- Needed: the middle body of a fanless servo motor, 5,000 a year. It holds the stator, joins the two end shields and passes the heat to 40 °C air and to the front shield.
- Datum: front end face, z = 0. The rear shield seats at z = 138.5.
- Stator: steel sheets, 122.2 mm outside (−0.025/+0.085), z = 20.5 to 110.5. It must not turn under 40 N m or lose contact at 120 °C. Its coil ends stand 10.5 mm beyond the sheets, within 118 mm diameter.
- Front shield: spigot 120 js6, 9 mm long, with an O-ring.
- Rear shield: spigot 123 js6, 9 mm long, with an O-ring.
- Both shields have holes for M5 screws at (−33.5, 59.5) and every 90° from there.
- Room across: 145 mm square.

The section is the same from end to end, so an extrusion in 6063-T6 suits it: no draft, and good conduction.

- The section is 130 mm across flats, which leaves 4 mm of wall over the stator. Lobes outside the round body give the M5 screws full metal. The threads are 15 mm deep, cut straight into both ends.
- The stator seat is 122 H6, so the sheets have 0.15 to 0.285 mm of interference. At 120 °C aluminium gives up 122 × 100 K × (23.5 − 12)e-6 = 0.14 mm of that. The loosest pair keeps 0.01 mm, or about 0.3 MPa, which at a friction of 0.1 still holds some 60 N m.
- The housing is heated to 160 °C and opens by 122 × 140 K × 23.5e-6 = 0.40 mm, enough for the tightest stator to drop in.
- The stator enters through the larger 123 mm rear register and stops on a 1 mm shoulder at z = 20.5, where the bore steps down to 120 mm.
- Registers and seat are bored in one chucking, so both bearings line up with the stator.

CAD program (CadQuery, mm):

```python
"""Stator housing."""

import math
import cadquery as cq

FRAME = 130
BAND = 78
LOBE_R = 5.5
VALLEY_R = 5
LOBE_X, LOBE_Y = BAND / 2 - LOBE_R, FRAME / 2 - LOBE_R  # a lobe's centre; tie screws stand at (-LOBE_X, LOBE_Y) and every 90° from there, the other four lobes have no hole
SEAM = 0.3  # broken edges, where two housings meet and where a hand meets them
LEAD_IN = 0.5
PITCH = {3: 0.5, 4: 0.7, 5: 0.8, 6: 1, 10: 1.5}
HOUSING_AT = 15
TIE_SCREW = 5
TIE_THREAD_L = 15
REAR_AT = 153.5
HOUSING_L = REAR_AT - HOUSING_AT
FRONT_REGISTER, REAR_REGISTER = 120, 123
STATOR_OD = 122
SHEET_T, SHEETS, STACK_AT = 0.5, 180, 35.5
STACK_L = SHEETS * SHEET_T
STACK_END_AT = STACK_AT + STACK_L


def slope(degrees):
    return math.tan(math.radians(degrees))


TIE_POINTS = [(-LOBE_X, LOBE_Y), (-LOBE_Y, -LOBE_X), (LOBE_X, -LOBE_Y), (LOBE_Y, LOBE_X)]


def revolved(points):
    """The solid of revolution about z, from (radius, z) corners."""
    return cq.Workplane("XZ").polyline(points).close().revolve(360, (0, 0, 0), (0, 1, 0))


def tap_drill_depth(size, thread_l):
    return thread_l + 3 * PITCH[size]


def tapped_hole(size, thread_l):
    """A blind tapped hole that runs down from z = 0, with the tap drill's run-on and point."""
    core, depth = (size - PITCH[size]) / 2, tap_drill_depth(size, thread_l)
    return revolved([(0, 1), (size / 2, 1), (size / 2, -thread_l), (core, -thread_l), (core, -depth), (0, -depth - core * slope(20))])


def frame_body(length):
    bar = cq.Workplane("XY").rect(FRAME + 2, BAND / 2).extrude(length)
    band = cq.Workplane("XY").rect(FRAME, BAND).extrude(length).edges("|Z").fillet(LOBE_R)
    return (
        bar.rotate((0, 0, 0), (0, 0, 1), 45)
        .union(bar.rotate((0, 0, 0), (0, 0, 1), -45))
        .intersect(cq.Workplane("XY").circle(FRAME / 2).extrude(length))
        .union(band)
        .union(band.rotate((0, 0, 0), (0, 0, 1), 90))
        .edges("|Z")
        .filter(lambda e: abs(math.hypot(e.Center().x, e.Center().y) - FRAME / 2) < 1e-3)
        .fillet(VALLEY_R)
    )


STACK_SEAT = (STACK_AT - HOUSING_AT, STACK_END_AT - HOUSING_AT + 2)
HOUSING_BORE = [
    (REAR_REGISTER / 2 + LEAD_IN, HOUSING_L), (REAR_REGISTER / 2, HOUSING_L - 1.2), (REAR_REGISTER / 2, STACK_SEAT[1] + 2),
    (STATOR_OD / 2, STACK_SEAT[1]), (STATOR_OD / 2, STACK_SEAT[0]), (FRONT_REGISTER / 2, STACK_SEAT[0]),
    (FRONT_REGISTER / 2, 1.2), (FRONT_REGISTER / 2 + LEAD_IN, 0),
]

housing = (
    frame_body(HOUSING_L)
    .faces("<Z or >Z").edges().chamfer(SEAM)
    .cut(revolved([(0, HOUSING_L), *HOUSING_BORE, (0, 0)]))
)

rear_hole = tapped_hole(TIE_SCREW, TIE_THREAD_L)
front_hole = rear_hole.rotate((0, 0, 0), (1, 0, 0), 180)
for x, y in TIE_POINTS:
    housing = housing.cut(rear_hole.translate((x, y, HOUSING_L))).cut(front_hole.translate((x, y, 0)))

result = housing
```
